- Four of these hold a 40 mm fan, 49 g, behind a steel front panel, and keep its hum out of the sheet.
- Along each mount's axis, from the panel's front face: panel 0.8 thick, hole 3.5; then the fan's flange, 7 thick, hole 3.5; behind it a free bore of 5.2 to the fan's rear, 28 from its front.
- The panel's back and the fan must not touch.
- Put in by hand from the front. The flange's back is out of reach, but the fan's rear is open to pliers until the power supply's boards go in.
- A folding handle comes to rest on the visible end.
- Warm exhaust air, about 50 °C, continuous duty.
- 200,000 a year.

Screws would pass the hum straight into the panel, so each mount is one piece of moulded EPDM rubber. From the front it has a head 8 across and 1.2 thick, which also cushions the handle. A 3.5 neck fills the panel's hole. Next comes a collar, 5 across at the panel, 4 at the fan and 1 thick, which keeps fan and sheet apart, and then a second neck through the flange.

A barb of 4.8 locks behind the flange. It fits the 5.2 bore but has to squeeze through two 3.5 holes, so it tapers over 3 mm into a tail 2.4 thick. The tail is moulded to end 45 behind the flange, long enough to stick 13 out of the fan's rear when the barb meets the panel. Pliers pull it there until the barb snaps home, and then it is trimmed. I draw it trimmed, ending 22 behind the flange, about 1 beyond the fan.

The collar has to go through the panel's hole as well. With a square edge, 5 across, nothing would lead it in: it would overhang the hole by 0.75 all round, more than the 0.65 by which the barb locks. So the collar tapers from 5 at the panel to 4 at the fan, which leaves a step of only 0.25 to pull through, and for the fan to rest on.

The model, in CadQuery:

```python
"""Fan mount, drawn trimmed. As moulded, the tail ends 45 behind the flange, and stands 13 out of the fan's rear before the barb meets the panel: pliers pull it home there, and it is trimmed."""

import cadquery as cq

T = 0.8  # the panel's sheet
FAN_HOLE = 3.5
FAN_FLANGE = 7
MOUNT_D, MOUNT_HEAD, MOUNT_SPACER = 8, 1.2, 1
MOUNT_TAIL = 22
FAN_Y = T + MOUNT_SPACER

tail = MOUNT_TAIL

neck, grip = FAN_HOLE / 2, FAN_Y + FAN_FLANGE

result = (
    cq.Workplane("XZ")
    .moveTo(0, -MOUNT_HEAD)
    .lineTo(MOUNT_D / 2 - 0.4, -MOUNT_HEAD)
    .tangentArcPoint((MOUNT_D / 2, -MOUNT_HEAD + 0.4), relative=False)
    .lineTo(MOUNT_D / 2, 0)
    .lineTo(neck, 0)
    .lineTo(neck, T)
    .lineTo(2.5, T)
    .lineTo(2, FAN_Y)  # the collar's taper leads it through the panel's hole
    .lineTo(neck, FAN_Y)
    .lineTo(neck, grip)
    .lineTo(2.4, grip)
    .lineTo(2.4, grip + 0.5)
    .lineTo(1.2, grip + 3.5)
    .lineTo(1.2, grip + tail)
    .lineTo(0, grip + tail)
    .close()
    .revolve(360, (0, 0, 0), (0, 1, 0))
)
```
